- A motorcycle's clutch lever swings on this part, which spans the two cheeks of its bracket.
- Cheeks: outer faces 26.4 mm apart, and up to 0.3 mm more on a thick casting. Each is 4.2 mm thick, with 9.525 mm holes reamed in line.
- Between them: a plastic bush in the lever, 9.6 mm bore, 17.4 mm long, turning 28.8°.
- It goes in from one side. On the other a standard ring for a 3/8 inch shaft holds it: 0.64 mm thick, for a finished groove 8.94 mm across and at least 0.74 mm wide.
- Worst load: 1,100 N across the axis, shared by the cheeks.
- Play in the cheeks adds to shake at the lever's tip, so keep it small.
- Rain and road salt.
- Quantity: 12,000 a year.

Strength is no issue here: 1,100 / (2 × 70) = 7.9 MPa in double shear. Soft C10C steel will do, and it can be cold headed from wire, which suits the number. The bush does the turning, so the pin is not hardened.

The fit matters more. The shank is ground to 9.45 mm and takes 0.025 mm of nickel against rust. It finishes at 9.5 mm, with 0.025 mm of play in the reamed holes. The groove is made 8.89 mm across for the same reason and finishes at 8.94.

The head is 13 mm across and 2 mm thick. The groove starts 26.8 mm from its underside, 0.4 mm beyond the nominal cheek, so the ring still goes in over the thickest casting. Beyond the groove 1.4 mm of shank remains to back the ring. The tip is chamfered by 0.4 mm to pass through cheeks and bush.

CAD program (OpenSCAD, mm):

```openscad
// Pivot pin.

$fn = 96;

CHEEK_Z = 13.2;
PIN_PLATE = 0.025;  // nickel for outdoors
PIN_D = 9.5 - 2 * PIN_PLATE;
PIN_TIP = 15.8;
PIN_EDGE = 0.4;
PIN_HEAD_D = 13;
PIN_HEAD_T = 2;
END_PLAY = 0.4;  // of the pin, so that the ring still goes in over the thickest casting
RING_GROOVE_D = 8.94;
RING_GROOVE_W = 0.8;
RING_Z = CHEEK_Z + END_PLAY;

module pin() {
    head_r = PIN_HEAD_D / 2;
    shank_r = PIN_D / 2;
    groove_r = RING_GROOVE_D / 2 - PIN_PLATE;

    rotate_extrude()
        polygon([
            // head
            [0, -CHEEK_Z - PIN_HEAD_T],
            [head_r - PIN_EDGE, -CHEEK_Z - PIN_HEAD_T],
            [head_r, -CHEEK_Z - PIN_HEAD_T + PIN_EDGE],
            [head_r, -CHEEK_Z],
            // shank
            [shank_r, -CHEEK_Z],
            // groove
            [shank_r, RING_Z],
            [groove_r, RING_Z],
            [groove_r, RING_Z + RING_GROOVE_W],
            [shank_r, RING_Z + RING_GROOVE_W],
            // tip
            [shank_r, PIN_TIP - PIN_EDGE],
            [shank_r - PIN_EDGE, PIN_TIP],
            [0, PIN_TIP]
        ]);
}

pin();
```
